- Carries a linear module's drive shaft and keeps fingers off its belts.
- Origin: shaft axis, at the main belt's centre. x along the module, y across, z up; mm.
- End plate at x −41: M5 clearance holes at y, z (±21, −20), (±10, 26). The 20 wide belt enters within z ±17.5 and pulls 1,000 N.
- Main pulley: 36 diameter, y ±12.5.
- Side plate and bearing centre at y −40: spigot 42 x 4, M6 clearance holes at x, z (±24, ±27). The assembled shaft enters here.
- Other bearing: 35 x 10, from y 16; 0.3 end play.
- Outer pulley: 70 diameter, y 30.5 to 51.5. Its belt rises through the top and pulls 300 N at y 40 when it gives the shaft its full 9.5 N m.
- Sliding motor plate closes y 53: M4 screws at x, z (±36.5, ±26).
- Guard plate at z 40: M4 screws at x, y (±31, −35), (±18, 8).
- Frame at z −48.
- 500 a year.

Two bearings must line up although one sits in a separate side plate. So the 42 mm bore for that plate's spigot and the 35 mm bearing seat are cut from the same side in one set-up. The bore steps down from 42 to 35 to 30 mm, which lets the shaft go in with its 36 mm pulley and bearing already fitted. The seat is 10.3 mm deep, giving the 10 mm bearing its 0.3 mm of end play.

That bearing carries 1,000 x 40/61 = 656 N along the module and 300 x 80/61 = 393 N upward, about 0.8 kN together.

I mill the housing from 6061-T6 square bar, since 500 a year would hardly repay a casting tool. The belt window is 30 mm wide and stops 1 mm short of the bearing seat.

On the far side a 74 mm pocket clears the outer pulley by 2 mm all round and opens upward for its belt. The 82 mm body leaves 4 mm walls beside it, and the motor plate's threads use the thicker corners. The underside stays 2 mm off the frame.

The part in build123d (millimetres):

```python
"""Drive housing."""

import math
from build123d import *

CAP_T = 5
BASE_L = 825
BASE_END = CAP_T + BASE_L
SHORT_PITCH = 3
SHORT_L = 318
SMALL_TEETH = 28
LARGE_TEETH = 70
SMALL_R, LARGE_R = (n * SHORT_PITCH / math.tau for n in (SMALL_TEETH, LARGE_TEETH))
DRIVE_X = 885
AXIS_Z = 48
SHORT_RUNS = SHORT_L - math.pi * (SMALL_R + LARGE_R)
MOTOR_Z = (SHORT_RUNS + math.sqrt(SHORT_RUNS**2 - 8 * (LARGE_R - SMALL_R) ** 2)) / 4  # over the drive shaft
PLATE_T = 14
WINDOW_W, WINDOW_H, WINDOW_R = 30, 40, 7.5
LOW_SCREWS, HIGH_SCREWS = [(-21, 28), (21, 28)], [(-10, 74), (10, 74)]
HOUSING_HALF = DRIVE_X - BASE_END - PLATE_T
NEAR_Y, FAR_Y, HOUSING_LOW, HOUSING_TOP = -40, 53, -46, 40
SMALL_BORE, SMALL_BORE_Y, SHAFT_HOLE, LARGE_BORE, LARGE_BORE_Y = 42, 16, 30, 74, 29  # the large pulley lies outside both bearings
HOUSING_SCREWS = [(-HOUSING_HALF, y, z - AXIS_Z) for y, z in LOW_SCREWS + HIGH_SCREWS]
WINDOW_DEPTH = HOUSING_HALF - 4
SIDE_SCREWS = [(a * 24, b * 27) for a in (-1, 1) for b in (-1, 1)]
BEARING_6003 = (17, 22.8, 35, 10)
END_PLAY = 0.3
FAR_SEAT_Y = SMALL_BORE_Y + BEARING_6003[3] + END_PLAY
FOOT_SCREWS = [(s * x, y) for x, y in ((31, -35), (18, 8)) for s in (-1, 1)]
ARCH_R = 19
LIFT = 2
LOCK_X, LOCK_Z, LOCK_THREAD = 36.5, 26, 13.5
LOCK_SCREWS = [(a * LOCK_X, b * LOCK_Z) for b in (-1, 1) for a in (-1, 1)]
SCREW = {3: (0.5, 3.4, 6.5, 3.5, 5.5, 2.5), 4: (0.7, 4.5, 8, 4.5, 7, 3), 5: (0.8, 5.5, 9.5, 5.5, 8.5, 4), 6: (1, 6.6, 11, 6.5, 10, 5)}
THREAD = {3: 8, 4: 12, 5: 12.5, 6: 14}  # usual depth of a blind thread
X, Y, Z = Vector(1, 0, 0), Vector(0, 1, 0), Vector(0, 0, 1)
DOWN = (Align.CENTER, Align.CENTER, Align.MAX)


def on_y(y, places):
    return [(x, y, z) for x, z in places]


def on_z(z, places):
    return [(x, y, z) for x, y in places]


def across(y):
    """Sketch plane at this y, with x and z as its axes; it looks toward -y."""
    return Plane.XZ.offset(-y)


def facing(way, points):
    return [Plane(p, z_dir=way).location for p in points]


def core(d):
    return round(d - SCREW[d][0], 1)


def drilled(d, depth):
    return depth + 3 * SCREW[d][0]


def tapped(way, points, d, depth=None):
    """Blind threads in a face that looks this way."""
    depth = depth or THREAD[d]
    with Locations(*facing(way, points)):
        Cylinder(d / 2, depth, align=DOWN, mode=Mode.SUBTRACT)
        Cylinder(core(d) / 2, drilled(d, depth), align=DOWN, mode=Mode.SUBTRACT)


def holes(way, points, d, depth):
    with Locations(*facing(way, points)):
        Cylinder(d / 2, depth, align=DOWN, mode=Mode.SUBTRACT)


def plate(u0, u1, v0, v1, corner=0):
    """A rectangle with chamfered corners."""
    with BuildSketch() as outline:
        with Locations(((u0 + u1) / 2, (v0 + v1) / 2)):
            Rectangle(u1 - u0, v1 - v0)
        if corner:
            chamfer(outline.vertices(), corner)
    return outline.sketch


def belt_window(z):
    with BuildSketch() as window:
        with Locations((0, z)):
            RectangleRounded(WINDOW_W, WINDOW_H, WINDOW_R)
    return window.sketch


def belt_room(low_r, high_r, high_z):
    """Room round a belt: a circle about the origin, one above it, and their tangents."""
    lean = math.asin((low_r - high_r) / high_z)
    with BuildSketch() as room:
        with BuildLine():
            low, high = (low_r * math.cos(lean), low_r * math.sin(lean)), (high_r * math.cos(lean), high_z + high_r * math.sin(lean))
            Line(low, high)
            ThreePointArc(high, (0, high_z + high_r), (-high[0], high[1]))
            Line((-high[0], high[1]), (-low[0], low[1]))
            ThreePointArc((-low[0], low[1]), (0, -low_r), low)
        make_face()
    return room.sketch


def short_belt_room():
    return belt_room(LARGE_BORE / 2, ARCH_R, MOTOR_Z + LIFT)


with BuildPart() as housing:
    with BuildSketch(across(FAR_Y)):
        add(plate(-HOUSING_HALF, HOUSING_HALF, HOUSING_LOW, HOUSING_TOP))
        Circle(SHAFT_HOLE / 2, mode=Mode.SUBTRACT)
    extrude(amount=FAR_Y - NEAR_Y)
    holes(-Y, [(0, NEAR_Y, 0)], SMALL_BORE, SMALL_BORE_Y - NEAR_Y)
    holes(-Y, [(0, NEAR_Y, 0)], BEARING_6003[2], FAR_SEAT_Y - NEAR_Y)  # housing seat 6003
    with BuildSketch(across(FAR_Y)):
        add(short_belt_room())
    extrude(amount=FAR_Y - LARGE_BORE_Y, mode=Mode.SUBTRACT)
    with BuildSketch(Plane.YZ.offset(-HOUSING_HALF)):
        add(belt_window(0))
    extrude(amount=WINDOW_DEPTH, mode=Mode.SUBTRACT)
    tapped(-X, HOUSING_SCREWS, 5)
    tapped(-Y, on_y(NEAR_Y, SIDE_SCREWS), 6)
    tapped(Y, on_y(FAR_Y, LOCK_SCREWS), 4, LOCK_THREAD)
    tapped(Z, on_z(HOUSING_TOP, FOOT_SCREWS), 4)

result = housing.part
```
